Close the open rear end of an actuator's tubular cover. The lid comes off whenever the cables are unplugged, and there is no edge outside to grip it by.

Zero is the seat inside the cover, rearward positive. The cover's bore is 105 mm from 0 to its end at 9, with a lead-in at the mouth. Four M4 × 40 socket screws at radius 46 mm, 45 degrees plus steps of 90, pass through lid and cover into threads between -29 and -38. Each has a soft sealing ring, 8 mm across and 1 thick, under its head.

Inside, the plugs on a circuit board reach 5 mm past the seat within 30 mm of the axis, and a wire loom bends down from there to radius 39.5 ahead of the seat.

It must be sealed to IP65 and suits vehicles outdoors, from -20 °C. Nothing may stand out past 12. Make 300 a year.

The lid lies inside the cover's bore, flush with its end at 9 mm, so the seal is radial: a 1.5 mm O-ring in a groove round a 104.84 mm rim. It seals whatever the screws' tightness. The screws' own holes lie inside it, though, and there the rings under the heads seal only while the screws are tight.

The plugs need depth, so a well 76 mm across is turned 7 mm into the inside. That clears them by 2 mm and leaves a 2 mm floor. A 4 mm chamfer at the well's mouth gives the loom room to bend.

The screws sit in 8.5 mm counterbores, 6.5 deep. With the sealing ring under it, each head seats at 3.5 and ends 1.5 mm below the surface. From there a 40 mm screw reaches -36.5, well into its thread.

Two blind M4 holes in the rear face take screws to pull the lid out against its O-ring. Being blind, they leak nothing. It is 6061, turned from bar, drilled, tapped and anodised.

The model, in CadQuery:

```python
"""Lid."""

import math
import cadquery as cq

EDGE = 0.5  # chamfer and lead-in
BREAK = 0.3  # broken edge
LOOSE = 0.16  # off a spigot that only seals
COARSE = {3: 0.5, 4: 0.7, 6: 1}  # pitches of ISO metric threads
Z_END = 195
COVER_SPIGOT_D = 105
Z_LID = 186  # face that seats
GROOVE_W = 2
GROOVE_DEPTH = 1.2
GROOVE_LAND = 1.3
M4_CLEAR = 4.5
COVER_SCREW_R, COVER_SCREWS, Z_COVER_SCREW, COVER_COUNTERBORE = 46, [45 + 90 * k for k in range(4)], 189.5, 8.5
LID_PULLS, LID_PULL_DEPTH = [0, 180], 5  # blind M4 holes to draw the lid
SEAL_RING_T = 1  # DIN 7603 sealing rings
LID_WELL_D, LID_WELL_CHAMFER, LID_T = 76, 4, 2


def groove(bore, z, play):
    """O-ring groove, from z on, in the spigot that goes into this bore."""
    d, root = bore - play, bore - 2 * GROOVE_DEPTH
    return [(d, z), (root, z), (root, z + GROOVE_W), (d, z + GROOVE_W)]


LID_OUTSIDE = [(COVER_SPIGOT_D - LOOSE, Z_LID), *groove(COVER_SPIGOT_D, Z_LID + GROOVE_LAND, LOOSE), (COVER_SPIGOT_D - LOOSE, Z_END)]
LID_INSIDE = [(LID_WELL_D, Z_LID), (LID_WELL_D, Z_END - LID_T), (0, Z_END - LID_T)]


def half_section(outline, origin=0):
    """The half section of a turned piece whose own zero lies at the station origin."""
    return cq.Workplane("XZ").polyline([(d / 2, z - origin) for d, z in outline]).close()


def polar(r, angle):
    return r * math.cos(math.radians(angle)), r * math.sin(math.radians(angle))


def spots(r, angles):
    return [polar(r, a) for a in angles]


def drilled_depth(d, depth):
    return depth + 2 * COARSE[d]


lid = half_section([*LID_OUTSIDE, (0, Z_END), *LID_INSIDE[::-1]], Z_LID).revolve()
lid = lid.faces("<Z").edges(cq.selectors.RadiusNthSelector(-1)).chamfer(EDGE)
lid = lid.faces(">Z").edges().chamfer(BREAK)

# well
lid = lid.faces("<Z").edges(cq.selectors.RadiusNthSelector(0)).chamfer(LID_WELL_CHAMFER)
lid = lid.edges(cq.selectors.NearestToPointSelector((0, 0, Z_END - LID_T - Z_LID))).fillet(2)

# cover screws
lid = (
    lid.faces(">Z")
    .workplane(origin=(0, 0, 0))
    .pushPoints(spots(COVER_SCREW_R, COVER_SCREWS))
    .cboreHole(M4_CLEAR, COVER_COUNTERBORE, Z_END - Z_COVER_SCREW + SEAL_RING_T)
)

# tapped holes to draw the lid
lid = (
    lid.faces(">Z")
    .workplane(origin=(0, 0, 0))
    .pushPoints(spots(COVER_SCREW_R, LID_PULLS))
    .cboreHole(4 - COARSE[4], 4, LID_PULL_DEPTH, depth=drilled_depth(4, LID_PULL_DEPTH))
)

result = lid
```
